- One small part for two jobs in a robot arm; three per arm, 3,000 a year.
- Job one, once: hold a gear on the end of a Ø8 shaft by an M3 screw. The gear's flat end face reaches from Ø8 to Ø23, and the shaft ends 0.2 mm below it. A fixed round duct passes 4.5 mm in front. The screw's button head is 1.65 high.
- Job two, twice: keep a bearing of Ø42 in its pocket. An M3 thread lies 25.5 mm from the bearing's centre, and the plate's face stands 0.05 mm above the bearing. Only the outer ring, down to Ø38.2, may be covered, and it must stay free to slide.
- Greased in the first place, dry in the second.

Both jobs come down to a disc with an M3 hole, so one size can serve them.

The bearing sets the diameter. From 25.5 mm out, a Ø12 disc reaches in to 19.5 mm. It laps the outer ring by 1.5 mm and stays just outside the 19.1 mm where that ring ends. It rests on the plate, so the bearing keeps its 0.05 mm and can slide.

The gear sets the thickness. Disc and screw head must pass under the duct: 4.5 − 1.5 − 1.65 leaves about 1.35 mm. At 1.5 mm the disc can still bridge the Ø8 bore and pass the screw's pull to the gear.

It is laser-cut from DC01 sheet and zinc plated, with a Ø3.4 hole. A standard M3 washer is too small to lap the bearing.

CAD program (build123d, mm):

```python
"""End washer."""

import math
from typing import NamedTuple
from build123d import *

CLEAR = {3: 3.4, 4: 4.5, 5: 5.5, 6: 6.6, 8: 9, 10: 11}
PLANES = {"x": (Plane.YZ, 1), "y": (Plane.XZ, -1), "z": (Plane.XY, 1)}  # sketches lie in (y, z), (x, z) and (x, y)
HERE, CENTRE = Location(), [(0, 0)]


def level(axis, at):
    plane, sign = PLANES[axis]
    return plane.offset(sign * at)


def discs(d, spots=CENTRE):
    with BuildSketch() as sketch:
        with Locations(*spots):
            Circle(d / 2)
    return sketch.sketch


def outline(*points):
    """A polygon; a third number rounds that corner."""
    with BuildSketch() as sketch:
        Polygon(*[p[:2] for p in points], align=None)
        for u, v, r in (p for p in points if len(p) > 2 and p[2]):
            fillet(sketch.vertices().sort_by_distance((u, v, 0))[0], r)
    face = sketch.sketch.face()
    return Sketch([face if face.normal_at().Z > 0 else -face])


def prism(sketch, axis, start, end, draft=0, edge=0):
    """The sketch drawn out from start to end; it narrows by the draft, and its far edge is rounded."""
    with BuildPart() as part:
        extrude(sketch, abs(end - start), dir=(0, 0, 1), taper=draft)
        if edge:
            fillet(part.edges().group_by(Axis.Z)[-1], edge)
    solid = part.part if (end - start) * PLANES[axis][1] > 0 else part.part.mirror(Plane.XY)
    return level(axis, start) * solid


def pad(sketch, axis, start, end, draft=0, edge=0, frame=HERE, mode=Mode.ADD):
    add(frame * prism(sketch, axis, start, end, draft, edge), mode=mode)


def pocket(sketch, axis, start, end, draft=0, edge=0, frame=HERE):
    pad(sketch, axis, start, end, draft, edge, frame, Mode.SUBTRACT)


def broken(section):
    """A turned section (r, z) with its chamfers drawn out; a third number is that corner's chamfer."""
    points = []
    for before, p, after in zip(section[-1:] + section, section, section[1:] + section[:1]):
        for q in (before, after) if len(p) > 2 else ():
            share = p[2] / math.dist(p[:2], q[:2])
            points.append((p[0] + (q[0] - p[0]) * share, p[1] + (q[1] - p[1]) * share))
        points += [p] if len(p) == 2 else []
    return points


def turned(section):
    with BuildPart() as part:
        revolve(Plane.XZ * outline(*broken(section)), Axis.Z)
    return part.part


class Recess(NamedTuple):
    """A milled pocket or window."""
    axis: str
    mouth: float
    floor: float
    sketch: Sketch
    through: bool = False
    frame: Location = HERE


def machine(cuts):
    for cut in cuts.values():
        if isinstance(cut, Recess):
            pocket(cut.sketch, cut.axis, cut.mouth, cut.floor, frame=cut.frame)
        else:
            tool = turned(cut.section)
            add([place * tool for place in cut.places()], mode=Mode.SUBTRACT)


class Flat(NamedTuple):
    sketch: Sketch
    thick: float
    cuts: dict = {}


END_WASHER = Flat(discs(12) - discs(CLEAR[3]), 1.5)
flat = END_WASHER

with BuildPart() as part:
    extrude(flat.sketch, flat.thick, dir=(0, 0, 1))
    machine(flat.cuts)

result = part.part
```
